Design the top stage of a table's three-stage lifting column, 368 mm from foot to top. Datum: its axis at the foot.

It slides in a tube with a 100 x 140 mm bore, whose thickened corners leave 92 x 132 mm with 7 mm radii, on pads that need 5 mm all round. The pads have 5 mm pegs in pairs, 10 mm apart along the tube. Two pairs stand on every face at 11 mm up and two at 115 mm, 17 mm in from the edges.

On top, a plate is held by four M6 screws at (±38, ±58), reaching 17 mm down. Inside, a plate is held 62 mm up by M5 screws: +x at y = -38 and -12, -x at y = -12, -y at x = -14 and 20. Their heads mustn't stand proud. A 52 mm motor at (11.4, 26.7) must fit in the bore.

Lowered, the tube comes down over a 54 mm wide box on -x, 39 mm up, and 16 mm wide arms on the other three sides, 30 mm up. Before the end stops meet, it can sink 4 mm further over the box and 2 mm further over the arms.

It carries 500 N·m and 3,400 N, among hair and splashes. 200 a year.

The pads and bore fix the outside at 90 x 130 mm. An extruded 6061-T6 profile can carry its own screw ports in thickened corners, so the top plate needs no welded flange. The ports are tapped M6, 24 mm deep.

The walls are 6 mm, leaving 78 mm across the bore, 1.6 mm clear of the motor. Overall bending is light: 500,000 / 72,000 = 7 MPa. The pads pressing on the flat walls are the real load, so they sit near the stiff corners. The stress at the peg holes should be tested.

After sawing, the foot is notched: 60 mm wide and 47 mm high for the box, 22 mm wide and 35 mm high for the arms, all with 7 mm corners. The five M5 holes are countersunk to keep their heads out of the sliding gap. Anodising, 15 µm, gives the wiper at the next tube's mouth a hard, clean surface. The pads are fixed to this tube and slide in the next one's bore.

The part in CadQuery (millimetres):

```python
"""Inner tube."""

import cadquery as cq

SIDES = (-1, 1)
CLEAR = {3: 3.4, 4: 4.5, 5: 5.5, 6: 6.6, 12: 13}  # clearance holes, by thread
SINK = 2.24


def corners(x, y):
    return [(i * x, j * y) for i in SIDES for j in SIDES]


BEAM_T = 4
DECK_Z = 181
PLATE_T = 6
OVERRUN = 2
INNER = (90, 130)
TUBE_R = 6
STEP = 10
INNER_WALL = 6
PORT_IN = 7
PORT_END = 14
PORT_D = 5
PORT_TAP = 24
FOOT_Z = DECK_Z + BEAM_T
OUTER_Z = FOOT_Z + PLATE_T
MIDDLE_Z = OUTER_Z + OVERRUN + 1
INNER_Z, INNER_TOP = MIDDLE_Z + OVERRUN, 564
PAD_L = 22
PAD_IN = 17
PEG_D = 5
PEG_PITCH = 10
PAD_SPAN = 104  # between the two rings of pads on a stage: one at its foot, one under the next tube's mouth when raised
NOTCH_W, NOTCH_TOP, NOTCH_R = 60, 243, 7  # for the box on -x; heights named _Z and _TOP are above the floor, with the table lowered
MOTOR_PLATE_Z = 210
MOTOR_PLATE_T = 16
EAR_NOTCH_W = 22
MOTOR_Z = MOTOR_PLATE_Z + MOTOR_PLATE_T
EAR_NOTCH_TOP, EAR_SCREWS = MOTOR_Z + 5, [(0, 0), (90, 0), (270, 0)]  # face of the tube, and how far along it
NUT_PLATE_Z, NUT_PLATE_T, NUT_PLATE_SCREWS = 252, 12, [(0, -38), (0, -12), (180, 12), (270, -14), (270, 20)]
NUT_PLATE_TOP = NUT_PLATE_Z + NUT_PLATE_T
OUTWARD = {0: (1, 0, 0), 90: (0, 1, 0), 180: (-1, 0, 0), 270: (0, -1, 0)}


def ports(size):
    return corners(size[0] / 2 - PORT_IN, size[1] / 2 - PORT_IN)


def rounded(w, d, r):
    return cq.Sketch().rect(w, d).vertices().fillet(r)


def profile(size, wall, length):
    """An extruded profile with screw ports in its corners."""
    w, d = size
    body = cq.Workplane("XY").placeSketch(rounded(w, d, TUBE_R)).extrude(length)
    for hollow in (
        rounded(w - 2 * STEP + 2, d - 2 * STEP + 2, TUBE_R + 1),
        rounded(w - 2 * wall, d - 2 * PORT_END, 1),
        rounded(w - 2 * PORT_END, d - 2 * wall, 1),
    ):
        body = body.cut(cq.Workplane("XY").placeSketch(hollow).extrude(length))
    return body.faces(">Z").workplane(origin=(0, 0, 0)).pushPoints(ports(size)).hole(PORT_D)


def on_face(size, turn):
    """A workplane on a tube's outside, at its foot: z outward, x downward."""
    reach = size[turn // 90 % 2] / 2
    origin = tuple(reach * c for c in OUTWARD[turn])
    return cq.Workplane(cq.Plane(origin=origin, xDir=(0, 0, -1), normal=OUTWARD[turn]))


def peg_places(size, turn):
    """The peg holes of one face: four pads, two up each side, with two pegs each."""
    along = size[1 - turn // 90 % 2] / 2 - PAD_IN
    middle = (PAD_L + PAD_SPAN) / 2
    return [
        (-middle + pad * PAD_SPAN / 2 + peg * PEG_PITCH / 2, s * along)
        for s in SIDES
        for pad in SIDES
        for peg in SIDES
    ]


INNER_NOTCHES = [(180, NOTCH_W, NOTCH_TOP - INNER_Z), *[(turn, EAR_NOTCH_W, EAR_NOTCH_TOP - INNER_Z) for turn, _ in EAR_SCREWS]]
INNER_SCREWS = [(*screw, NUT_PLATE_TOP - NUT_PLATE_T / 2 - INNER_Z) for screw in NUT_PLATE_SCREWS]


def stage_tube(size, wall, length, notches, screws):
    tube = profile(size, wall, length)
    for turn in OUTWARD:
        tube = tube.copyWorkplane(on_face(size, turn)).pushPoints(peg_places(size, turn)).hole(PEG_D, STEP)
    for turn, along, z in screws:
        tube = (
            tube.copyWorkplane(on_face(size, turn))
            .pushPoints([(-z, along)])
            .cskHole(CLEAR[5], 5 * SINK, 90, wall)
        )
    for turn, width, height in notches:
        notch = on_face(size, turn).placeSketch(rounded(2 * height, width, NOTCH_R)).extrude(-wall)
        tube = tube.cut(notch)
    return tube


tube = stage_tube(INNER, INNER_WALL, INNER_TOP - INNER_Z, INNER_NOTCHES, INNER_SCREWS)
tube = tube.faces(">Z").workplane(origin=(0, 0, 0)).pushPoints(ports(INNER)).hole(6, PORT_TAP)

result = tube
```
